Inside a robot track a steel energy chain, 124 mm wide and 50 mm high, lays itself down and lifts off again as the carriage travels. It lies on its side plates, and its crossbars pass 4 mm above the surface under it. It needs a guide channel that keeps it in its lane. The channel rests on cross ribs 515 mm apart, each with two M6 threads 44 mm apart across the lane. Two channels in line must cover 4,120 mm and are screwed to eight ribs, the first of these 415 mm from the start. Posts and a motor pass close by, so the lane is 140 mm wide at most. The chain weighs about 17 kg. Dust and some oil get in. 400 are needed each year.

With 17 kg of chain and a rib every 515 mm, strength hardly matters. The surface does, because steel links rub on it and would wear paint through. I use 2 mm galvanised sheet, laser-cut and folded into a U in two bends.

Outside width is 133 mm, which leaves 129 mm inside: 2.5 mm either side of the chain, and still within the 140 mm lane. The walls are 25 mm high outside and reach 23 mm up the chain, a little under half its height, enough to guide a link that comes down slightly off line.

Each trough is 2,060 mm long, four rib pitches. The holes begin 415 mm from one end and finish 100 mm from the other. The second trough therefore meets its ribs in the same pattern, and one part serves both places. The second trough's start hangs free for 415 mm before its first screws, but even all 17 kg on its tip would stress it to only about 100 N/mm², and soft sheet yields from about 140. The eight holes are 6.6 mm for M6. Where the chain runs over them, the screws must have button heads (ISO 7380): these are 3.3 mm high and pass under the crossbars with 0.7 mm to spare, while a cap screw's 6 mm head would catch them.

CAD program (build123d, mm):

```python
"""Chain trough.

X runs along it from the middle of its length, z up from its underside. Its start, 415 mm before the first holes, is at x = -1030.
"""

from build123d import *

CLEAR = {3: 3.4, 4: 4.5, 5: 5.5, 6: 6.6, 8: 9, 10: 11, 12: 13.5, 16: 17.5, 20: 22}  # ISO 273, medium
END_T = 15
BAY = 515
PANEL_L = 3 * BAY
SECTION_L = 3 * PANEL_L
MIDDLE = END_T + SECTION_L
SCREW_ROW = 80
RIB_YS = [END_T + 2 * SCREW_ROW, *(END_T + k * BAY for k in range(1, 9)), MIDDLE - 2 * SCREW_ROW]
CHAIN_SCREW_X = 22
TROUGH_W, TROUGH_H, TROUGH_T, TROUGH_L, TROUGH_Y = 133, 25, 2, 4 * BAY, 115
TROUGH_HOLE_YS = [y - TROUGH_Y - TROUGH_L / 2 for y in RIB_YS[1:5]]
TROUGH_FOLD = [(s * (TROUGH_W - TROUGH_T) / 2, z) for s, z in ((-1, TROUGH_H), (-1, TROUGH_T / 2), (1, TROUGH_T / 2), (1, TROUGH_H))]


def folded_section(middle, thickness, radius=None):
    """The section of a folded sheet, across X."""
    with BuildSketch(Plane.YZ) as section:
        with BuildLine():
            FilletPolyline(*middle, radius=(radius or thickness) + thickness / 2)
        trace(line_width=thickness)
    return section.sketch


with BuildPart() as part:
    extrude(folded_section(TROUGH_FOLD, TROUGH_T), TROUGH_L / 2, both=True)
    with Locations(*((y, s * CHAIN_SCREW_X) for y in TROUGH_HOLE_YS for s in (-1, 1))):
        Hole(CLEAR[6] / 2)

result = part.part
```
